In a console built 3,000 times a year, this part holds a 131 × 102 mm display and its touch panel against the housing from behind, and takes the 10 N of a finger on the screen. Measured from the screen's centre, four plastic bosses cored for 2.9 mm screws stand at (−70.5, ±40) and (70.5, ±22) mm, and their ends lie in one plane 0.7 mm behind the display's back; two foam pads, 8 × 84 mm, fill that gap at x = ±59 and need a flat face behind them. Ribbon cables come off the display's lower edge and run back up 10 mm behind the plane of the bosses.

The pads need a flat backing 126 mm wide and 84 mm high, and the bosses stand outside it. A plate of 1.2 mm galvanised steel, 128 mm wide with a 94 mm flat, does both jobs: it is laser-cut in one outline with four ears, 10 mm wide, that reach out to the bosses. The ears are 80 mm apart on the left and 44 mm on the right, as the bosses are, and have 3.3 mm holes.

The upper and lower edges are folded through 90° to stiffen the plate across its width. They turn away from the display, because in front there is only 0.7 mm. They reach 7.4 mm back, which leaves 2.6 mm to the ribbons.

If one ear had to take the whole 10 N, it would bend over the 6.5 mm from the plate's edge to the screw: 10 × 6.5 / (10 × 1.2² / 6) = 27 MPa. Plain galvanised sheet yields at about 140 MPa.

The model, in build123d:

```python
"""Display bracket. The origin lies behind the screen's centre, in the plane of the bosses; seen from the front, x runs to the right, y down and z back, away from the display."""

import math
from build123d import *

CUT = Mode.SUBTRACT
KEEP = Mode.INTERSECT
SIDES = (-1, 1)


def sin(degrees):
    return math.sin(math.radians(degrees))


def cos(degrees):
    return math.cos(math.radians(degrees))


def about(middle, size):
    return middle - size / 2, middle + size / 2


def mid(span):
    return (span[0] + span[1]) / 2


CLEAR = 3.3
SHEET_T = 1.2
BRACKET, BRACKET_EAR, BRACKET_LIP = (128, 94), 10, 5
BRACKET_SCREWS = [(side * 70.5, y) for side, apart in zip(SIDES, (80, 44)) for y in about(0, apart)]


def rod(axis, at, d, span, mode=Mode.ADD):
    """A cylinder along an axis; at is its place on the other two, in the order x, y, z."""
    place = list(at)
    place.insert("xyz".index(axis), mid(span))
    with Locations(tuple(place)):
        Cylinder(d / 2, abs(span[1] - span[0]), rotation={"x": (0, 90, 0), "y": (90, 0, 0), "z": (0, 0, 0)}[axis], mode=mode)


def pad_shape(x, y, root, tip, r, angle, tip_r=0):
    with BuildPart() as shape:
        with BuildSketch():
            RectangleRounded(x[1] - x[0], y[1] - y[0], r)
        extrude(amount=abs(tip - root))
        if angle:
            draft(shape.faces().sort_by(Axis.Z)[1:-1], Plane.XY, angle)
        if tip_r:
            fillet(shape.edges().group_by(Axis.Z)[-1], tip_r)
    return Location((mid(x), mid(y), root), (0 if tip > root else 180, 0, 0)) * shape.part


def pad(x, y, root, tip, r, draft=1, mode=Mode.ADD, tip_r=0):
    """A rounded pad or pocket along z that narrows from its root."""
    add(pad_shape(x, y, root, tip, r, draft, tip_r), mode=mode)


def bend_section(foot, leg, angle, r, t):
    """Sheet that lies on y = 0 toward -x, and turns up through angle at x = 0."""
    with BuildSketch() as section:
        with Locations((0, r + t)):
            Circle(r + t)
            Circle(r, mode=CUT)
            Polygon((0, 0), (0, -3 * (r + t)), (3 * (r + t) * sin(angle), -3 * (r + t) * cos(angle)), align=None, mode=KEEP)
        Rectangle(foot, t, align=(Align.MAX, Align.MIN))
        with Locations(((r + t) * sin(angle), (r + t) * (1 - cos(angle)))):
            Rectangle(leg, t, rotation=angle, align=(Align.MIN, Align.MIN))
    return section.sketch


with BuildPart() as bracket:
    with BuildSketch(Plane.YZ):
        with Locations((BRACKET[1] / 2, 0)):
            add(bend_section(BRACKET[1] / 2, BRACKET_LIP, 90, SHEET_T, SHEET_T))
        mirror(about=Plane.YZ)
    extrude(amount=BRACKET[0] / 2, both=True)
    for x, y in BRACKET_SCREWS:
        pad(about(x - math.copysign(2, x), BRACKET_EAR + 3), about(y, BRACKET_EAR), 0, SHEET_T, 2, 0)
        rod("z", (x, y), CLEAR, (0, SHEET_T), CUT)

result = bracket.part
```
